Inside an optical module, this part guides and latches a standard MPO plug onto a fibre ferrule. Distances run along the axis from the ferrule's face, "out" towards the plug.
- Plug: its housing runs between faces 5.05 apart, with its key in a 2.6 slot at the top. It is caught 8.3 out, in a neck 8.44 wide behind a ridge 9.54 wide. Its sleeve, 10.85 inside, then slides over the catches and must lock them.
- The plug's spring loads the catches with 11.8 N.
- Ferrule: 6.4 x 2.5, with a 7.0 x 3.0 collar starting 6.0 behind the face.
- Housing: a groove 11.8 x 9.9 and 1.65 long, starting 0.5 behind the face, holds this part. In front the bore is 12.5 x 7.9; behind, the room is 11.8 x 7.4.
- Indoor use to 70 °C, many matings, flame-retardant.
- 100,000 a year.

The catches must flex at every mating while the rest stays stiff, so I mould it in one piece from flame-retardant PBT-GF30.

A flange 11.6 x 9.7 x 1.5 fills the housing's groove. From it two arms, 0.8 thick and 3.0 high, reach out to catches 8.5 apart. The plug's ridge spreads each by (9.54 - 8.5) / 2 = 0.52. Over 8.8 of length that strains the root by 1.5 x 0.8 x 0.52 / 8.8² = 0.8%, acceptable for short flexing, and a 0.5 fillet eases the inner corner. The catches lead in at about 30 degrees and hold at 50. Outside they measure 10.7, so the plug's sleeve slides over and locks them; this leaves the arms only 0.5 thick just behind the catches.

Funnels 1.4 long, opening by 0.8 a side, lead the plug between the guides and its key into the slot. The ferrule's opening is 6.55 x 2.65 at its tight end. The boss round it stops 0.1 short of the collar, and its free end takes the gate.

CAD program (OpenSCAD, mm):

```openscad
// MPO receptacle.

$fn = 96;
eps = 0.01;

PLAY = 0.1;
PORT_H = 7.9;
CATCH_X = -8.3;
CATCH_GAP = 8.5;
CATCH_L = 1.8;
LATCH_GAP = 9.7;
LATCH_T = 0.8;
LATCH_H = 3.0;
// the plug's sleeve, 10.85 inside, slides over the catches and locks them
CATCH_SPAN = 10.7;
CATCH_BEVEL = 0.15;
CATCH_FREE = -6.7;
GUIDE_FROM = -5.8;
GUIDE_GAP = 5.05;
GUIDE_W = 7.6;
KEYWAY = 2.6;
FUNNEL = 0.8;
FUNNEL_L = 1.4;
FLANGE_X = 0.5;
FLANGE_T = 1.5;
FLANGE_W = 11.6;
FLANGE_H = 9.7;
SLIP = 0.15;
MT_W = 6.4;
MT_H = 2.5;
MT_COLLAR_X = 6.0;
// the receptacle's boss round the ferrule; its end is free beside the collar, for the gate
BOSS_END = MT_COLLAR_X - PLAY;
BOSS_W = 9.4;
BOSS_H = 4.5;

root = FLANGE_X + FLANGE_T / 2;
gap = LATCH_GAP / 2;
back = CATCH_SPAN / 2;
tip = CATCH_X - CATCH_L;
mouth = GUIDE_GAP / 2 + FUNNEL;
throat = GUIDE_FROM + FUNNEL_L;

// A section at x0, widening with draft down to x1
module bore(x0, x1, w, h, draft = 0.5) {
    length = x0 - x1;
    spread = 2 * length * tan(draft);
    translate([x0, 0, 0])
        rotate([90, 0, -90])
            linear_extrude(height = length, scale = [(w + spread) / w, (h + spread) / h])
                square([w, h], center = true);
}

module flange(draft = 0.5) {
    narrowing = FLANGE_H * tan(draft);
    for (m = [0, 1])
        mirror([0, 0, m])
            translate([root, 0, 0])
                linear_extrude(height = FLANGE_H / 2,
                               scale = [1 - narrowing / FLANGE_T, 1 - narrowing / FLANGE_W])
                    square([FLANGE_T, FLANGE_W], center = true);
}

module boss() {
    translate([root, -BOSS_W / 2, -BOSS_H / 2])
        cube([BOSS_END - root, BOSS_W, BOSS_H]);
}

// Guides and keyway, with their funnels
module guides() {
    height = PORT_H - 2 * PLAY;
    difference() {
        translate([GUIDE_FROM, -GUIDE_W / 2, -height / 2])
            cube([root - GUIDE_FROM, GUIDE_W, height]);
        bore(FLANGE_X, GUIDE_FROM, GUIDE_W + 1, GUIDE_GAP);
        funnel();
        keyway();
    }
}

module funnel() {
    rotate([90, 0, 0])
        linear_extrude(height = 2 * GUIDE_W, center = true)
            polygon([
                [GUIDE_FROM - eps, -mouth],
                [GUIDE_FROM, -mouth],
                [throat, -GUIDE_GAP / 2],
                [throat, GUIDE_GAP / 2],
                [GUIDE_FROM, mouth],
                [GUIDE_FROM - eps, mouth]
            ]);
}

module keyway() {
    side = [
        [GUIDE_FROM - eps, KEYWAY / 2 + FUNNEL],
        [GUIDE_FROM, KEYWAY / 2 + FUNNEL],
        [throat, KEYWAY / 2],
        [FLANGE_X, KEYWAY / 2]
    ];
    linear_extrude(height = PORT_H / 2)
        polygon(concat(
            [for (p = side) [p[0], -p[1]]],
            [for (i = [len(side) - 1 : -1 : 0]) side[i]]
        ));
}

// Latch arms: a lead-in of 30 degrees, and a back of 50 that the plug's sleeve locks
module arm() {
    r = 0.5;
    linear_extrude(height = LATCH_H, center = true)
        polygon(concat(
            [[CATCH_X, gap]],
            [for (a = [90 : -3.75 : 0]) [FLANGE_X - r + r * cos(a), gap - r + r * sin(a)]],
            [
                [FLANGE_X, gap - 0.6],
                [root, gap - 0.6],
                [root, gap + LATCH_T],
                [CATCH_FREE + 0.3, gap + LATCH_T],
                [CATCH_FREE, back],
                [tip + 2 * CATCH_BEVEL, back],
                [tip, back - CATCH_BEVEL],
                [tip, gap],
                [CATCH_X - 0.8, CATCH_GAP / 2],
                [CATCH_X - 0.5, CATCH_GAP / 2]
            ]
        ));
}

difference() {
    union() {
        flange();
        boss();
        guides();
        arm();
        mirror([0, 1, 0]) arm();
    }
    bore(MT_COLLAR_X, 0, MT_W + SLIP, MT_H + SLIP);
}
```
